Three equal beams run from leg to leg under the thin steel worktop of a clean bench. This is the beam.

Take x from the bench's centre, heights from the leg tops, and fore-and-aft from the beam's centreline, all in mm. The legs' inner faces are at x ±530 and their flat tops run outward from there. The worktop's underside is 43.8 up, and its end skirts start at x ±598.8. Under it, nuts of 6.3 diameter stick down at x ±592, 25 in front of the front beam's centreline. M6 bolts come up from below at x ±510 to hold the front and rear beams down. Neighbouring beams are 175 apart.

Worst case, one beam takes the whole instrument load of 230 N at mid-span: 230 x 1.06 / 4 = 61 N·m. The top should not sag visibly. At three per bench, that is 900 a year.

Depth is what makes a beam stiff, and there are 43.8 mm of it between leg tops and worktop. A hat section uses all of it. It is laser cut and folded from 1.52 mm DC01 steel and powder coated.

With about 85 000 mm⁴ and 24 mm to the far edge, 61 N·m gives 17 MPa. The sag is 230 x 1060³ / (48 x 210 000 x 85 000) = 0.3 mm, which nobody sees.

The hat lies upside down. Its 60 mm web rests flat on the legs, and its two 20 mm flanges hold up the sheet along two lines and give adhesive a broad seat. Holes of 8.7 mm in the web take M6 nuts pressed in from inside, so the bolts draw them against the steel. The middle beam has the same holes, and one drawing serves all three.

It is 1160 mm long. Each end lands 50 mm on its leg and stops 9 mm short of the nut under the worktop.

The model, in build123d:

```python
"""Stiffener."""

from itertools import pairwise
from build123d import *

T = 1.21
WIDTH, LEG_W = 1200, 70
KNEE = WIDTH / 2 - LEG_W
DECK_Z = 725
TOP_Z = 770
STIFFENER_X = KNEE - 20
STIFFENER_T = 1.52
CLINCH_HOLE = {3: 4.2, 4: 5.4, 6: 8.7}


def folded(plane, corners, length, t=T):
    """A strip folded at each corner; the metal lies to the left of the line."""
    line = [Vector(c) for c in corners]
    left = [(b - a).normalized().rotate(Axis.Z, 90) for a, b in pairwise(line)]
    other = [c + (m + n) * t / (1 + m.dot(n)) for c, m, n in zip(line, left[:1] + left, left + left[-1:])]
    with BuildPart() as strip:
        with BuildSketch(plane) as section:
            Polygon(*line, *other[::-1], align=None)
            for a, b, (m, n) in zip(line[1:], other[1:], pairwise(left)):
                outside, inside = (a, b) if m.cross(n).Z > 0 else (b, a)
                fillet(section.vertices().sort_by_distance(outside)[0], 2 * t)
                fillet(section.vertices().sort_by_distance(inside)[0], t)
        extrude(amount=length / 2, both=True)
    return strip.part


def pierce(places, d):
    with Locations(*places):
        Cylinder(d / 2, 8, mode=Mode.SUBTRACT)


h = TOP_Z - DECK_Z - T - STIFFENER_T
with BuildPart() as hat:
    add(folded(Plane.YZ, [(-50, h), (-30, h), (-30, 0), (30, 0), (30, h), (50, h)], WIDTH - 40, STIFFENER_T))
    pierce([Pos(-STIFFENER_X, 0), Pos(STIFFENER_X, 0)], CLINCH_HOLE[6])

result = hat.part
```
